Our underwater vehicle needs a little more lift near the bow: at least 0.5 kg net in sea water on each side. There is an empty corner beside each electronics pod. Use one piece per side, 24 a year.

Datum: the foot of the side plate's inner face, where it meets the flat foam deck, level with the vehicle's middle.

- The pod is 270 mm across. Its axis runs fore and aft, 166.6 mm inboard and 149.6 up.
- The pod's support ends 203 mm ahead of the datum.
- A screw with a 24 mm washer stands on the deck 380 mm ahead and 76.6 inboard.
- The cover's outer wall comes down close to the side plate, but has a window, open at its foot and 175 mm high, that ends 610 mm ahead.

It must bear 101 bar without losing lift. The cover is lifted off for service, and the float should stay behind.

Lift needs volume, and the corner is long and low, so a plain bar fits it best. Syntactic foam of about 395 kg/m³ stands the pressure and gives 0.63 kg of lift per litre in sea water. Half a kilogram then takes 0.8 litre.

I make the block 310 mm long, 62 high and 46 wide: 0.88 litre and 0.56 kg of lift. Set 1 mm off the side plate, it reaches 47 mm inboard. That leaves almost 18 mm to the screw's washer and 13 mm to the pod at its upper inner edge. Placed from 285 to 595 mm ahead, it lies wholly within the cover's window, so the cover passes it on the way up.

It is routed from slab and painted, with corners of 6 mm radius in its long face. It has no holes: the flat underside is glued to the foam deck, and stays there when the cover comes off.

CAD program (CadQuery, mm):

```python
"""Trim float. x runs fore and aft, y is up from the glued underside, and z runs across the vehicle.
The origin is at mid-length, 440 mm ahead of the brief's datum."""

import cadquery as cq

trim_size = (310, 62, 46)

result = (
    cq.Workplane("XY")
    .box(*trim_size, centered=(True, False, False))
    .edges("|Z")
    .fillet(6)
)
```
